One of two parallel cranks that carry a gripper's finger.
- Datum: first pivot axis, and the gripper's middle plane; lengths run toward the second pivot.
- First pivot: two fixed 5 mm pins, one from each side plate. The plates' inner faces are at ±17.5 mm, and the pins reach in to ±10.5 mm. The link swings 46° on them to shut, and from open it can give 15° outward.
- A drive nut, 20 mm wide, its screw's thrust bearing and the lever that the nut swings share the middle there; keep it free to 15 mm along the link.
- Second pivot, 57 mm on: the finger, 16 mm wide with a 5 mm radius round its pivot, turns on a 4 mm pin, 32 mm long, that the link holds.
- With the gripper shut, the opposite link's second pivot axis comes within 15 mm.
- Also when shut, a fixed bar from plate to plate has its edge 5.2 mm from the link's middle line, 22 mm along the link.
- Loads: 850 N pull along the link, when the pads pinch with 280 N at their very ends; 200 N across its middle when a part rests on it.
- Indoors, no maintenance. 4,000 a year.

Both ends have to straddle something, so the link is a bar with a fork at each end, milled from 6061 and anodised.

It is 34.6 mm wide, which leaves 0.4 mm between the side plates. It is 10 mm thick, so two shut links still stand 5 mm apart, but each clears the fixed bar by only 0.2 mm: it must not get thicker there. The first fork is 20.4 mm wide for the nut, and 15.5 mm deep for the nut's lever. The second is 16.4 mm wide for the finger. Between them the bar stays solid, so 200 N in the middle strains the first fork's root most: 1,550 / 237 = 6.5 MPa.

At the first pivot the holes are 7 mm, for pressed-in plain bearings that need no grease. That leaves the least metal, 2 × 7.1 × 3 = 43 mm², and 850 N pulls it with 20 MPa. At the other end the 4 mm pin is pressed into 3.98 mm holes and turns in the finger. Each pair of holes is reamed in line, because a skewed pair would bind the finger.

The part in build123d (millimetres):

```python
"""Inner link."""

import math
from build123d import *

PIN_GRIP = 0.02  # a hole is reamed this much under the m6 pin that is pressed in
CRANK = 57
DISTAL_T = 16
INNER_W = 34.6
LINK_PLAY = 0.4
EYE_R = 5
KNUCKLE_PIN = 8
MAIN_PIN = 5
LINK_PIN = 4
BUSHES = {LINK_PIN: (5.5, 4), MAIN_PIN: (7, 5), KNUCKLE_PIN: (10, 8)}
KNUCKLE_SEAT, MAIN_SEAT, LINK_SEAT = (pin - PIN_GRIP for pin in (KNUCKLE_PIN, MAIN_PIN, LINK_PIN))
NUT_W = 20
FORK_DEPTH = (15, 9, 15.5)  # from the pivot; this link uses the last two: at the finger, where the slot is cut 1 mm deeper, and over the nut


def corners(outline):
    """The points of an outline; a third number at a point is its chamfer."""
    points = []
    for before, here, after in zip(outline[-1:] + outline[:-1], outline, outline[1:] + outline[:1]):
        if len(here) == 2:
            points.append(here)
        else:
            points += [tuple(here[i] + (other[i] - here[i]) * here[2] / math.dist(here[:2], other[:2]) for i in (0, 1)) for other in (before, after)]
    return points


def flat(outline, plane=Plane.XY):
    points = corners(outline)
    clockwise = sum(a[0] * b[1] - b[0] * a[1] for a, b in zip(points, points[1:] + points[:1])) < 0
    with BuildSketch(plane) as sketch:
        Polygon(*(points[::-1] if clockwise else points), align=None)
    return sketch.sketch


def rounded(points, plane=Plane.XY):
    """A polygon with a radius at each corner (x, y, radius)."""
    with BuildSketch(plane) as sketch:
        add(flat([p[:2] for p in points]))
        for x, y, radius in points:
            if radius:
                fillet(sketch.vertices().sort_by_distance((x, y, 0))[0], radius)
    return sketch.sketch


def bar(a, b, width):
    """A slot's outline from the point a to the point b."""
    with BuildSketch() as sketch:
        with Locations(((a[0] + b[0]) / 2, (a[1] + b[1]) / 2)):
            SlotCenterToCenter(math.dist(a, b), width, rotation=math.degrees(math.atan2(b[1] - a[1], b[0] - a[0])))
    return sketch.sketch


INNER_LINK = (CRANK, INNER_W, [(0, BUSHES[MAIN_PIN][0]), (CRANK, LINK_SEAT)], [(NUT_W + LINK_PLAY, FORK_DEPTH[2]), (DISTAL_T + LINK_PLAY, FORK_DEPTH[1])])


def fork_slots(length, forks):
    """Seen along y, as (x, z)."""
    (gap0, depth0), (gap1, depth1) = forks
    return [[(-12, -gap0 / 2, 0), (depth0, -gap0 / 2, 2.1), (depth0, gap0 / 2, 2.1), (-12, gap0 / 2, 0)],
            [(length + 12, -gap1 / 2, 0), (length + 12, gap1 / 2, 0), (length - depth1 - 1, gap1 / 2, 2.1), (length - depth1 - 1, -gap1 / 2, 2.1)]]


def forked_link(length, width, holes, forks):
    with BuildPart() as link:
        extrude(bar((0, 0), (length, 0), 2 * EYE_R), amount=width / 2, both=True)
        for x, d in holes:
            with Locations((x, 0)):
                Hole(d / 2)
        for slot in fork_slots(length, forks):
            extrude(rounded(slot, Plane.XZ), amount=2 * EYE_R, both=True, mode=Mode.SUBTRACT)
    return link.part


result = forked_link(*INNER_LINK)
```
